- Extends the floor of a chipper's feed hopper beyond its mouth, so that twigs can be laid down and slid in, and supports the handle's crossbar.
- Datum: middle of the mouth, on the floor's upper face; x across, e outward along the floor, which ends at e −1.
- Floor: 1.5 mm steel, with two holes for M6 at x ±50, e −28.
- Side walls: inner faces at x ±124 at the mouth, ±117 at e −50; they end at the mouth.
- Crossbar: a 16 mm tube along x, centre at e 60, underside 2 mm above the floor's face. It is straight to x ±95, then rises in 35 mm bends to uprights at ±130.
- Load: 150 N up or down on the crossbar.
- Rain, scraping branches; 3,000 a year.

The part is a 2 mm DC01 sheet, laser cut with two rims folded up: a tongue inside the mouth and a tray outside it. The thickness fills the space between the floor's face and the crossbar, which is welded on top.

The tongue reaches 50 mm inside and narrows from 244 to 228 mm, so it clears the converging walls. Outside, rims 10 mm high carry on the line of the hopper's sides and keep twigs from rolling off. They start 2 mm beyond the mouth, clear of the walls' ends, and pass under the crossbar's bends.

The worst case is an upward pull: 150 N at 88 mm from the bolts is 13.2 N m. Across the two 6.6 mm holes 222 mm of width is left, or 148 mm³, giving 89 MPa. The sheet is powder coated. The laser leaves its edges sharp, and fingers that lift the crossbar close on the tray's end: the blank is tumbled to round them by about 0.3 mm before it is folded, welded and coated.

The model, in FreeCAD:

```python
"""Grip tray: y is the brief's e + 200, z = 0 the floor's upper face."""

import FreeCAD as App
import Part
from FreeCAD import Vector

SHEET = 2
GRIP_BOLT_PITCH = 100
TRAY_FROM, TRAY_BOLT, TRAY_RIM, TRAY_TO, TRAY_B, TRAY_H = 150, 172, 202, 264, 252, 10


def pair(pitch):
    return (-pitch / 2, pitch / 2)


def trough(width, height, radius):
    """A bar from the rim to the end of the tray, with its lower long edges rounded."""
    bar = Part.makeBox(width, TRAY_TO - TRAY_RIM, height, Vector(-width / 2, TRAY_RIM, 0))
    lower_long = [
        e
        for e in bar.Edges
        if all(abs(v.Z) < 1e-6 for v in e.Vertexes)
        and abs(e.Vertexes[0].X - e.Vertexes[1].X) < 1e-6
    ]
    return bar.makeFillet(radius, lower_long)


# The edges are drawn square: the blank is tumbled to round them by about 0.3 before folding
edge = TRAY_B / 2 - 2 * SHEET
tray = trough(TRAY_B, TRAY_H, 2 * SHEET).cut(
    trough(TRAY_B - 2 * SHEET, TRAY_H, SHEET).translated(Vector(0, 0, SHEET))
)
outline = Part.makePolygon([
    Vector(8 - edge, TRAY_FROM, 0),
    Vector(edge - 8, TRAY_FROM, 0),
    Vector(edge, TRAY_RIM, 0),
    Vector(-edge, TRAY_RIM, 0),
    Vector(8 - edge, TRAY_FROM, 0),
])
tongue = Part.Face(outline).extrude(Vector(0, 0, SHEET))
for x in pair(GRIP_BOLT_PITCH):
    tongue = tongue.cut(Part.makeCylinder(3.3, SHEET, Vector(x, TRAY_BOLT, 0)))

result = tray.fuse(tongue).removeSplitter()
Part.show(result)
```
